A toy drone is switched on, and stopped in an emergency, by one button in its roof. Datum in mm: x from the middle, y toward the tail, z up from the ground.
- Roof opening: 9.7 mm round at (0, -6.6), with a slot 4.5 wide running aft to y 1.5. The roof's outer face falls from about z 45.6 at the opening's front to 45.3 at the slot's end, and the button should lie flush.
- Fixing face: the underside of a pad at z 43.3, 7.5 wide, from y 0.9 aft (the roof's slot cuts through it too, as far as y 1.5), with a 1.3 mm peg at y 3.65 that stands 1.2 down. A light guide occupies the pad from y 6.7.
- Switch below: a 2 mm plunger at (0, -6.6), top at z 33.8, travel 0.25, force 1.6 N.
- The switch must never be held down at rest.
- Finger use, indoors and out; 300,000 a year.

Button, spring and push rod can be one ABS moulding, which saves two pieces and their assembly.

The 9 mm disc leaves 0.35 mm all round. Behind it a tongue 3.8 mm wide and 0.7 thick is the spring. It steps down to an anchor glued under the pad, with a 1.5 mm hole over the peg. The anchor ends at y 5.9, short of the light guide.

A stem reaches down from the disc to z 34.1, so 0.3 mm of air keeps the switch free at rest. A full press therefore moves the stem 0.3 + 0.25 = 0.55 mm. The stem is 1.6 mm at its tip and thickens upward, so it leaves the tool easily.

A raised dot and a shallow ring mark the face. Disc and tongue slope with the roof, from z 45.6 in front to 45.3 at the tongue's end. A flat face at z 45.6 would stand 0.1 mm proud of the roof at the disc's middle and 0.35 at the tongue's end.

The spring is short, so it is thinner than the disc. At the disc's 1.1 mm the free tongue would be only about 2.4 mm long, and the step below it would add 0.9. A full press turns the disc by 0.55 / 6.9 = 0.08 rad, which would strain the two by 0.08 x 0.55 / 3.3 = 1.3% on average, and by more at sharp corners. ABS that is bent again and again should stay under about 1%. Tongue and step are therefore 0.7 mm thick, which ABS still fills over so short a way. About 4 mm then bends, and the strain falls to 0.08 x 0.35 / 4 = 0.7% on average. A sharp corner can double that, so the inner corners of tongue and step are rounded to a radius of 0.3 mm. That holds the peak to about 1.3 times as much, 0.9%. Behind the step's foot the pad is only 0.1 mm away, so there the round is sunk into the anchor's top, and the glue must stay aft of it, from y 2.2. The spring's feel and its life under repeated pressing still have to be tested.

CAD program (CadQuery, mm):

```python
"""Power button."""

import math
import cadquery as cq

STOUT = 1.1
DRAFT = 1.0
PIN_D = 1.3
PIN_PLAY = 0.2
BUTTON_Y = -6.6
BUTTON_Z = 45.6
BUTTON_D = 9
TONGUE_W, TONGUE_L = 3.8, 8
SPRING_T, SPRING_R = 0.7, 0.3                           # tongue and step: thickness, and radius of their inner corners
FACE_SLOPE = 0.024                                      # the face falls with the roof: 0.3 over its length of 12.5
BUTTON_RING = (3, 3.4, 0.12)                            # a fine groove in its face: radii and depth
BUTTON_STEM_D = 1.6
BUTTON_GAP = 0.3
ANCHOR_L = 4.5
LIGHT_PAD_Z = 43.3
BOARD_T = 0.8
BOARD_Z = 30.5
SWITCH_H = 2.5


def tan(degrees):
    return math.tan(math.radians(degrees))


ANCHOR_Y = BUTTON_Y + TONGUE_L + ANCHOR_L / 2


def peg(d, length, draft, base, way):
    """A round post of diameter d at its base, narrowing along its way."""
    return cq.Solid.makeCone(d / 2, d / 2 - length * tan(draft), length, cq.Vector(base), cq.Vector(way))


def side_prism(corners, half_width):
    """A side view (y, z) extruded to both sides of the middle."""
    return cq.Workplane("YZ", origin=(-half_width, 0, 0)).polyline(corners).close().extrude(2 * half_width)


def face_z(y, depth=0.0):
    """The height of the sloping face at y, or of a point so far under it."""
    return BUTTON_Z - FACE_SLOPE * (y - BUTTON_Y + BUTTON_D / 2) - depth


root, rim, ahead = BUTTON_Y + TONGUE_L, BUTTON_Y + BUTTON_D / 2, BUTTON_Y - BUTTON_D / 2 - 1
slope = cq.Plane(origin=(0, BUTTON_Y, face_z(BUTTON_Y)), xDir=(1, 0, 0), normal=(0, FACE_SLOPE, 1))

# Side views (y, z): the room under disc and tongue, and the round sunk into the anchor behind the step's foot
under = side_prism(
    [(ahead, LIGHT_PAD_Z - 1), (root - SPRING_T, LIGHT_PAD_Z - 1), (root - SPRING_T, face_z(root - SPRING_T, SPRING_T)),
     (rim, face_z(rim, SPRING_T)), (rim, face_z(rim, STOUT)), (ahead, face_z(ahead, STOUT))],
    BUTTON_D,
)
under = under.edges("|X").filter(lambda e: e.Center().z > face_z(root, SPRING_T)).fillet(SPRING_R)
foot = side_prism(
    [(root, LIGHT_PAD_Z + SPRING_R), (root, LIGHT_PAD_Z - SPRING_R),
     (root + 2.5 * SPRING_R, LIGHT_PAD_Z - SPRING_R), (root + 2.5 * SPRING_R, LIGHT_PAD_Z + SPRING_R)],
    TONGUE_W,
)
foot = foot.edges("|X").edges("<Z").fillet(SPRING_R)

# Disc, tongue and step: a block as high as all three, cut to the roof's slope above and to their thickness below
block_h = BUTTON_Z - LIGHT_PAD_Z + 0.1
button = (
    cq.Workplane("XY", origin=(0, BUTTON_Y, LIGHT_PAD_Z))
    .circle(BUTTON_D / 2)
    .extrude(block_h)
    .union(
        cq.Workplane("XY", origin=(0, BUTTON_Y, LIGHT_PAD_Z))
        .box(TONGUE_W, TONGUE_L, block_h, centered=(True, False, False))
    )
    .cut(cq.Workplane(slope).rect(4 * BUTTON_D, 4 * BUTTON_D).extrude(2))
    .cut(under)
)

# The tongue steps down to an anchor under the shell, and a stem reaches the switch
anchor = (
    cq.Workplane("XY", origin=(0, root - SPRING_T, LIGHT_PAD_Z - STOUT))
    .box(TONGUE_W, ANCHOR_L + SPRING_T, STOUT, centered=(True, False, False))
)
stem_z = BOARD_Z + BOARD_T + SWITCH_H + BUTTON_GAP
button = (
    button.union(anchor)
    .union(cq.Workplane(obj=peg(BUTTON_STEM_D, BUTTON_Z - STOUT - stem_z, -DRAFT, (0, BUTTON_Y, stem_z), (0, 0, 1))))
    .union(cq.Workplane(obj=peg(1.4, 0.2, 30, slope.origin, slope.zDir)))
    .cut(cq.Workplane("XY", origin=(0, ANCHOR_Y, LIGHT_PAD_Z)).circle((PIN_D + PIN_PLAY) / 2).extrude(-STOUT))
    .cut(foot)
    .cut(cq.Workplane(slope).circle(BUTTON_RING[1]).circle(BUTTON_RING[0]).extrude(-BUTTON_RING[2]))
)

result = button
```
